- Joins a small gearmotor to a drive wheel and carries the wheel's load in a plain bearing, so that the motor's plastic shaft only turns it.
- Datum: the gearbox face, positive outward along the axle.
- Motor shaft: 5.4 diameter with two flats 3.7 apart, 9 long. A ring round it stands 0.4 off the gearbox.
- Bearing: 12 mm bore from 0 to 14.5, then a lip with an 8.5 bore to 17. The lip must keep the axle in.
- Wheel: 6 mm bore from 18 to 47, with an M3 screw across the hub at 23.5. It slides on from outside and needs a shoulder at 18.
- Loads: 46 N across the axle at 37; 0.08 N m at stall; 300 rpm.
- Greased, indoors. Yearly need: 20.

The wheel's 6 mm bore sets the thinnest section. The load acts 19 mm outside the shoulder, so the 5.95 mm pin sees 46 × 19/20.7 = 42 MPa there. That is too much for a comfortable plastic pin and easy for 6061-T6, which also turns cleanly.

From the motor end come an 11.9 mm journal 13.3 mm long, an 8 mm collar that passes the lip and ends as the wheel's shoulder, and the pin, 39 mm in all. The step behind the lip retains the axle.

The socket is 6.6 mm with flats 3.8 apart and 8.1 mm deep. It gives the shaft 0.1 mm of play across the flats and at least 0.3 mm along them, so that it passes the torque while the bearing takes most of the side load. Its 1 mm corner radii let a small cutter mill it, and a cone at the mouth leads the shaft in.

The corner radii set the socket's round. In a closer one of 5.7 mm they would reach 0.01 mm into the shaft's four edges, so the shaft would bind and share the side load. At 6.6 mm the flats run 0.15 mm past the shaft's edges, and the wall round the socket is still 2.65 mm.

A milled flat, 20 mm long, gives the hub's screw a seat against turning.

The model, in build123d:

```python
"""Stub axle. It takes the motor's shaft at z = 0, which lies 0.9 outside the gearbox face, runs in the bush, and carries the wheel against its collar."""

from build123d import *

SHEET = 3
BOX_W = 122
SIDE = BOX_W / 2
INNER = SIDE - SHEET
LEAD_IN = 0.5
TRACK = 190
HUB_BACK = 19
WHEEL_BORE = 6
BUSH_BORE = 12
BUSH_PLAY = 0.1
BUSH_OUT = TRACK / 2 - HUB_BACK - SIDE - 1  # its nose ends 1 short of the hub, and takes the wheel's overhang off the motor's shaft
BUSH_LIP = 2.5
END_PLAY = 0.3
STUB_D, STUB_COLLAR, STUB_PIN, STUB_FLAT = BUSH_BORE - BUSH_PLAY, 8, WHEEL_BORE - 0.05, 2.5  # flat for the hub's screw, from the axis
STUB_GAP, STUB_L, STUB_FLAT_L = 0.9, 39, 20  # air to the gearbox, lengths
STUB_JOURNAL = SHEET + BUSH_OUT - BUSH_LIP - END_PLAY - STUB_GAP
STUB_SHOULDER = TRACK / 2 - HUB_BACK - INNER - STUB_GAP
SOCKET_D, SOCKET_FLAT, SOCKET_R = 6.6, 3.8, 1  # for the TT gear motor's 5.4 shaft with flats at 3.7; the wide round keeps the corner radii off its edges
TT_OUT = 9
SOCKET_DEPTH = TT_OUT - STUB_GAP
LOW = (Align.CENTER, Align.CENTER, Align.MIN)

with BuildPart() as stub:
    Cylinder(STUB_D / 2, STUB_JOURNAL, align=LOW)
    Cylinder(STUB_COLLAR / 2, STUB_SHOULDER, align=LOW)
    Cylinder(STUB_PIN / 2, STUB_L, align=LOW)
    chamfer([face.outer_wire().edge() for face in stub.faces().filter_by(Axis.Z)], LEAD_IN)
    with BuildSketch() as socket:
        Circle(SOCKET_D / 2)
        Rectangle(SOCKET_FLAT, SOCKET_D, mode=Mode.INTERSECT)
        fillet(socket.vertices(), SOCKET_R)
    extrude(amount=SOCKET_DEPTH, mode=Mode.SUBTRACT)
    Cone(SOCKET_D / 2 + LEAD_IN, 0, SOCKET_D / 2 + LEAD_IN, align=LOW, mode=Mode.SUBTRACT)
    with Locations((0, STUB_FLAT, STUB_L)):
        Box(WHEEL_BORE, WHEEL_BORE, STUB_FLAT_L, align=(Align.CENTER, Align.MIN, Align.MAX), mode=Mode.SUBTRACT)

result = stub.part
```
